The lift chain of a pallet stacker ends in a vertical M16 bolt, which has to be held to the carriage. The chain pulls upward with up to 13.5 kN when the hydraulic relief valve opens. Take the bolt's axis as datum: the carriage's flat steel bar, 60 mm high, has its rear face 21 mm in front, and the lift cylinder passes 22 mm behind. Nuts 24 mm across flats clamp from above and below; the upper one seats 2 mm below the bar's upper edge. The yearly need is 200.

The chain pulls 21 mm away from the bar, so the anchor is a short, thick bracket loaded in bending at its weld. It is laser-cut from 25 mm S355 plate, drilled, and welded to the carriage bar.

- Bending at the weld is 13.5 kN x 21 mm = 284 N m. A root 50 mm wide and 25 mm thick has W = 5,200 mm³, which gives 54 MPa.
- The 17 mm hole lets the M16 bolt settle in line with the chain.
- Behind the axis the block reaches 19 mm. That carries the nut's corners, at 13.9 mm, and passes the cylinder with 3 mm to spare.
- The two rear corners are rounded to 12 mm.

The block's top face lies 2 mm below the upper edge of the 60 mm bar. Under the 25 mm thickness that leaves 33 mm of bar for the lower fillet, which the chain's pull puts in tension. Above, a full fillet has no room: the block's top edge at the bar must be ground to a 6 mm bevel before welding, and the groove filled.

The part in CadQuery (millimetres):

```python
"""Carriage anchor. The origin lies on the bolt's axis, in the top face.

+y points forward, to the bar; BAR_Y and RAM_Y are places on the truck, counted toward the rear.
"""

import cadquery as cq

CLEAR = {3: 3.4, 4: 4.5, 5: 5.5, 6: 6.6, 8: 9, 10: 11, 16: 17}  # clearance holes
BAR_Y = (55, 95)
RAM_Y = 168
CHAIN_R = 52
ANCHOR_W = 50
ANCHOR_T = 25
ANCHOR_REACH = 19

reach = RAM_Y - CHAIN_R - BAR_Y[1]

result = (
    cq.Workplane("XY")
    .box(ANCHOR_W, ANCHOR_REACH + reach, ANCHOR_T, centered=(True, False, False))
    .translate((0, -ANCHOR_REACH, -ANCHOR_T))
    .edges("|Z and <Y")
    .fillet(12)
    .cut(cq.Workplane("XY").circle(CLEAR[16] / 2).extrude(-ANCHOR_T))
)
```
